This housing covers the brush roller of a cleaning robot and guides its dirt into a duct. It floats up 4° on carpet. 300,000 a year.

Datum: body centre and floor; x rearward, y to the right.

- Roller: 40 × 150 mm, axis x = 15, z = 20. With the guard off, it moves 5 mm to the left, out of its drive hub, and is then removed downward. Left bearing block 12.1 mm wide, held near y = -82; right drive hub 11 mm.
- Pivot saddles on the chassis: 9 mm wide, 4.6 mm slots, x = -30, z = 36, y = -45 and 25.
- Bin port: y = -7 to 53, z = 30 to 46; a 5 mm foam frame seals between x = 45.6 and the bin.
- Gearcase: against y = 78, 2.9 mm screws at (x, z) = (22, 49) and (-13, 21).
- Guard: closes at z = 12.6; hooks at y = -68 and 55, latches at y = ±44.
- Rests at z = 12.6: x = 41 to 46, y = -99.5 to -94.2 and 82.7 to 87.
- Spring, 6.8 mm inside, 4 N, at (36, 23), from z = 52 to the deck at 69.3.

The housing is a hood that opens downward, so one ABS moulding with a plain core forms most of it. Its walls are 2.2 mm, and its inside stays about 2 mm from the roller at the top and front. Over the roller's rear half the hood rises into a duct that ends in the 60 × 16 mm port. Radii of 1.1 mm in the corners leave dirt less to settle in.

Two forks reach forward to the saddles. Each has two tines, 2.8 mm thick at the bottom and 2.3 mm at the top, with a 4.4 mm pin moulded between them, so there are no loose pivots.

Both roller supports are slots that open downward: 12.3 mm for the bearing block, in a wall of its own, and about 12 mm for the drive hub. To the left, the roller has about 6 mm to the block's wall, and the block as much to the hood's end wall. So once the guard is off, both can move the 5 mm that free the drive hub, and then come out downward.

Windows in the front and rear walls catch the guard's hooks and latches. Lugs on the right take the gearcase's screws, and tabs 2.4 mm thick sit on the rests. A peg of 5.8 mm, 3 mm high, centres the spring on the duct's roof.

The part in CadQuery (millimetres):

```python
"""Roller housing."""

import math
import cadquery as cq

WALL = 2.2
COVE = WALL / 2
DRAFT = 0.6
LEAN = math.tan(math.radians(DRAFT))
BLADE_OFF = 3
SIDES = (-1, 1)                                 # left, right
PILOT = 2.3
ROLLER = (15, 20)
ROLLER_HALF = 75
ROW_HALF = ROLLER_HALF - 3
HEAD_X, HEAD_Y, HEAD_Z, HOOD_Z = (-9.2, 46), (-93, 78), 12.6, 44.2
HEAD_PIVOT = (-30, 36)
HEAD_PIVOTS_Y = (-45, 25)
HEAD_PIN_D = 4.4
PORT_Y, PORT_Z, DUCT_Z = (-7, 53), (30, 46), 52
HEAD_SPRING_AT = (36, sum(PORT_Y) / 2)
HOOKS_Y, HOOK_W, CATCH_Z, HOOK_PLAY = (-68, 55), 10, 18.2, 0.5
LATCH_Y = 44
LATCH_W = 22
LATCH_BARB = 3.5
LATCH_SILL = 14.2
DRIVE_EARS = ((22, 49), (-13, 21))
DRIVE_HUB_D = 11


def rect(x0, x1, y0, y1, r=0):
    return [(x0, y0, r), (x1, y0, r), (x1, y1, r), (x0, y1, r)]


def about(x, y, length, width, r=0):
    return rect(x - length / 2, x + length / 2, y - width / 2, y + width / 2, r)


def grown(points, grow):
    """Corners (x, y, radius) of an outline that is moved outward by grow."""
    spots, out = [cq.Vector(p[0], p[1], 0) for p in points], []
    hand = math.copysign(1, sum(a.cross(b).z for a, b in zip(spots, spots[1:] + spots[:1])))
    for k, p in enumerate(spots):
        a, b = (p - spots[k - 1]).normalized(), (spots[(k + 1) % len(spots)] - p).normalized()
        q = p + cq.Vector((a + b).y, -(a + b).x, 0) * (hand * grow / (1 + a.dot(b)))
        r = points[k][2] if len(points[k]) > 2 else 0
        out.append((q.x, q.y, r and max(r + grow * math.copysign(1, hand * a.cross(b).z), 0.2)))
    return out


def outline(points, z=0.0, grow=0.0):
    """A wire of lines and corner radii at height z."""
    corners = grown(points, grow)
    spots, ends, edges = [cq.Vector(x, y, z) for x, y, _ in corners], [], []
    for k, p in enumerate(spots):
        a, b, r = (spots[k - 1] - p).normalized(), (spots[(k + 1) % len(spots)] - p).normalized(), corners[k][2]
        if r:
            half = a.getAngle(b) / 2
            reach = r / math.tan(half)
            ends.append((p + a * reach, p + (a + b).normalized() * (r / math.sin(half) - r), p + b * reach))
        else:
            ends.append((p, None, p))
    for k, (start, middle, end) in enumerate(ends):
        if middle is not None:
            edges.append(cq.Edge.makeThreePointArc(start, middle, end))
        following = ends[(k + 1) % len(ends)][0]
        if (following - end).Length > 1e-5:
            edges.append(cq.Edge.makeLine(end, following))
    return cq.Wire.assembleEdges(edges)


def inside_corners(part):
    """The sharp edges in which two faces of a part close in on each other."""
    shape = part.val()

    def closes_in(edge):
        faces = edge.ancestors(shape, "Face").Faces()
        at = edge.positionAt(0.5)
        a, b = faces[0].normalAt(at), faces[-1].normalAt(at)
        if a.dot(b) >= 0.7:
            return False
        probe = at + (a - b * a.dot(b)) * 0.05
        return faces[-1].distance(cq.Vertex.makeVertex(probe.x, probe.y, probe.z)) < 0.01

    return part.edges().filter(closes_in)


def block(points, z0, z1, grow=0.0, draft=DRAFT):
    """A drafted extrusion: the outline at z0, narrowing toward z1."""
    top = grow - (z1 - z0) * math.tan(math.radians(draft))
    return cq.Workplane(obj=cq.Solid.makeLoft([outline(points, z0, grow), outline(points, z1, top)], True))


def peg(at, d, z0, z1):
    """A drafted boss or core pin: d across at z0, narrowing toward z1."""
    h = z1 - z0
    return cq.Workplane(obj=cq.Solid.makeCone(d / 2, d / 2 - h * LEAN, h, cq.Vector(at[0], at[1], z0), cq.Vector(0, 0, 1)))


def pilot_y(at, d, mouth, floor):
    """A drafted screw pilot, d across at half its depth."""
    h = mouth - floor
    return cq.Workplane(obj=cq.Solid.makeCone((d + h * LEAN) / 2, (d - h * LEAN) / 2, h, cq.Vector(at[0], mouth, at[1]), cq.Vector(0, -1, 0)))


def block_x(points, x0, x1):
    """A straight extrusion along x of an outline in y and z."""
    solid = cq.Solid.extrudeLinear(outline(points, x0), [], cq.Vector(0, 0, x1 - x0))
    return cq.Workplane(obj=solid.moved(cq.Location(cq.Plane.named("YZ"))))


def block_y(points, y0, y1, grow=0.0):
    """A straight extrusion along y of an outline in x and z."""
    solid = cq.Solid.extrudeLinear(outline(points, -y1, grow), [], cq.Vector(0, 0, y1 - y0))
    return cq.Workplane(obj=solid.moved(cq.Location(cq.Plane.named("XZ"))))


def spring_pilot(root, tip):
    """The peg inside an end of the head's spring."""
    return peg(HEAD_SPRING_AT, 5.8, root, tip)


def pilot_core(mouth, floor):
    return peg(HEAD_SPRING_AT, 3, mouth, floor)


HOOD = [(HEAD_X[0] + 0.08, 4), (HEAD_X[1] + 4, 4), (HEAD_X[1] + 4, 23), (27, HOOD_Z, 20), (HEAD_X[0] + 0.5, HOOD_Z, 23.5)]
HEAD_PLAN = rect(HEAD_X[0] - 5, HEAD_X[1], *HEAD_Y)
DUCT = [(8, 30), (HEAD_X[1] + 4, 15), (HEAD_X[1] + 4, DUCT_Z), (26, DUCT_Z, 8), (8, 41.5)]
BARBS_Y = [side * LATCH_Y + way * (LATCH_W - LATCH_BARB) / 2 for side in SIDES for way in SIDES]
SEAT_Y = (-83.2, -81)                           # the wall that holds the bearing cap


def hood(inset):
    return (
        block(rect(0, 60, PORT_Y[0] - 7, PORT_Y[1] + 7), HEAD_Z, DUCT_Z + 1, -inset)
        .intersect(block_y(DUCT, *HEAD_Y, grow=-inset))
        .union(block_y(HOOD, HEAD_Y[0] - 1, HEAD_Y[1] + 1, grow=-inset))
        .intersect(block(HEAD_PLAN, HEAD_Z, DUCT_Z + 1, -inset))
    )


def arch(d, y0, y1, flare=0.1):
    """A slot about the roller's axis that opens downward."""
    x, z = ROLLER
    return block_y([(x - d / 2 - flare, HEAD_Z - 1), (x + d / 2 + flare, HEAD_Z - 1), (x + d / 2 - 0.06, z + d / 2, d / 2 - 0.1), (x - d / 2 + 0.06, z + d / 2, d / 2 - 0.1)], y0, y1)


def drive_arch():
    """The roller gear's hub passes through the end wall here."""
    return arch(DRIVE_HUB_D + 1, HEAD_Y[1] - 4, HEAD_Y[1] + 2, 0.75)


def hood_openings():
    """What the rear, front and end slides form."""
    rear = [block_x(rect(*PORT_Y, *PORT_Z, 3), HEAD_X[1] - 3.2, HEAD_X[1] + 1)]
    rear += [block_x(about(y, LATCH_SILL + 2, LATCH_BARB + 1.5, 4), HEAD_X[1] - 2.8, HEAD_X[1] + 1) for y in BARBS_Y]
    front = [block_x(rect(y - HOOK_W / 2 - 0.5, y + HOOK_W / 2 + 0.5, CATCH_Z - HOOK_PLAY, CATCH_Z + 4.1), HEAD_X[0] - 1, HEAD_X[0] + 3) for y in HOOKS_Y]
    return rear + front + [pilot_y(at, PILOT, HEAD_Y[1] + 1, HEAD_Y[1] - 7.3) for at in DRIVE_EARS]


def fork(y):
    """Two prongs, with the drafted room under the pivot pin between them."""
    x, z = HEAD_PIVOT
    left, right = (block(rect(x - 4.2, 3, y + way * 4.9, y + way * 7.7), HEAD_Z, z + 2.8) for way in SIDES)
    gap = block(about(x, y, 20, 11), HEAD_Z - 1, z).intersect(block(about(x, y, 7.4, 20), HEAD_Z - 1, z, draft=BLADE_OFF))
    return left.union(right).cut(gap)


def make_roller_housing():
    x, z = HEAD_PIVOT
    housing = hood(0)
    for y in HEAD_PIVOTS_Y:                     # two forks reach forward to the pivots
        housing = housing.union(fork(y))
    housing = (
        inside_corners(housing)
        .filter(lambda edge: all(abs(edge.positionAt(0.5).y - y) > 6 for y in HEAD_PIVOTS_Y))
        .fillet(COVE)
    )
    housing = housing.cut(hood(WALL))

    seat = block(rect(*HEAD_X, *SEAT_Y), HEAD_Z, HOOD_Z, -0.2, -DRAFT).intersect(hood(WALL / 2))
    housing = housing.union(seat)
    housing = inside_corners(housing).filter(lambda edge: abs(edge.positionAt(0.5).y) > ROW_HALF).fillet(COVE)
    housing = (
        inside_corners(housing)                 # in the duct
        .filter(lambda edge: edge.positionAt(0.5).x > ROLLER[0] - 5 and edge.positionAt(0.5).z > PORT_Z[0])
        .fillet(COVE)
    )

    for y in HEAD_PIVOTS_Y:
        housing = housing.union(cq.Workplane("XZ", origin=(x, y + 6, z)).circle(HEAD_PIN_D / 2).extrude(12))
    housing = (
        housing.union(spring_pilot(DUCT_Z - 1, DUCT_Z + 3))
        .union(block(rect(41.2, HEAD_X[1] - 0.5, -99, HEAD_Y[0] + 1), HEAD_Z, HEAD_Z + 2.4))
        .union(block(rect(38, HEAD_X[1] - 0.5, HEAD_Y[1] - 1, 86.5), HEAD_Z, HEAD_Z + 2.4))
    )

    for (ex, ez), foot in zip(DRIVE_EARS, (HOOD_Z - 3, HEAD_Z)):         # lugs for the gearcase
        lug = (
            block_y([(ex - 3.1, foot), (ex + 3.1 + 2 * (ex < 0), foot), (ex + 2.9 + 2 * (ex < 0), ez + 3, 2.6), (ex - 2.9, ez + 3, 2.6)], HEAD_Y[1] - 10, HEAD_Y[1])
            .intersect(block(rect(-30, 40, HEAD_Y[1] - 8.8, HEAD_Y[1]), HEAD_Z, DUCT_Z + 1))
            .cut(hood(WALL / 2))
        )
        housing = housing.union(lug)

    cuts = [pilot_core(DUCT_Z - WALL - 1, DUCT_Z + 1.2)]
    for (ex, ez), foot in zip(DRIVE_EARS, (HOOD_Z - 6, HEAD_Z)):
        cuts.append(block(about(ex + 0.2 * (ex < 0), HEAD_Y[1] - 4.6, 3.2, 4.8), foot, ez - 2.6))
    cuts += [arch(12.3, SEAT_Y[0] - 1, SEAT_Y[1] + 1), drive_arch(), *hood_openings()]
    for cut in cuts:
        housing = housing.cut(cut)
    return housing


result = make_roller_housing()
```
